- Seals the foot of an end wall of an outdoor electronics box to the flat deck below it, against rain and hosing (IP65).
- Datum: the wall's outer face, at the middle of its width.
- The wall's foot is a 3 mm sheet flange, 348 mm wide, reaching 28 mm inward. When screwed down, it stands 1.7 mm above the deck.
- Four M5 screws pass through it, 19 mm in from the datum, at 45 and 130 mm either side of the middle.
- The box's cover has side skirts whose outer faces lie 178 mm either side of the middle. Their lower edges are 2 mm above the deck.
- Foam strips seal the skirts to the deck, but begin only 28 mm in from the wall's face.
- Another foam strip, 3 mm thick, is glued along each side edge of the wall and its flange. It fills the 2 mm gap to the skirt's inner face, and its underside is level with the flange's.
- The box is opened and the wall refitted in service.
- 20 a year.

The risk is at the corners, where wall, skirt and foam strip meet. A gasket as wide as the flange would stop at 174 mm and leave a gap below each skirt. I make it 356 mm long, out to the skirts' outer faces, so one piece closes both corners. It is 28 mm deep, like the flange, and so meets the foam strips where they begin.

A 2 mm sheet fits both gaps. Under the flange it is squeezed to 1.7 mm, by 15%, and beyond the flange its full thickness just meets the skirts' edges. That contact has no squeeze and is no seal by itself. Behind it, the foam on the wall's edge has to seal: the gasket, at its full 2 mm there, presses 0.3 mm into its underside. A hose test has to prove the corners. The screws are 85 to 90 mm apart on a stiff 3 mm flange, so a light squeeze is enough.

EPDM stands weather and ozone, and recovers when the wall is taken off. The strip is laser-cut with its four 5.5 mm holes, which needs no cutting die for 20 pieces.

The part in build123d (millimetres):

```python
"""Foot gasket."""

from build123d import *

CLEAR = {3: 3.4, 4: 4.5, 5: 5.5, 6: 6.6, 8: 9, 10: 11, 12: 13.5}
GASKET_T = 2


def grid(xs, ys):
    return [(x, y) for x in xs for y in ys]


BOX_Y = 178
END_FLANGE = 28
END_SCREWS = grid((19,), (-130, -45, 45, 130))
MAX = (Align.CENTER, Align.CENTER, Align.MAX)


def top(z):
    return Plane.XY.offset(z)


def drill(face, points, d, depth):
    """Holes into a face. Tapped holes are drawn at the thread's diameter."""
    with Locations(face):
        with Locations(*points):
            Cylinder(d / 2, depth, align=MAX, mode=Mode.SUBTRACT)


with BuildPart() as gasket:
    Box(END_FLANGE, 2 * BOX_Y, GASKET_T, align=(Align.MIN, Align.CENTER, Align.MIN))
    drill(top(GASKET_T), END_SCREWS, CLEAR[5], GASKET_T)

result = gasket.part
```
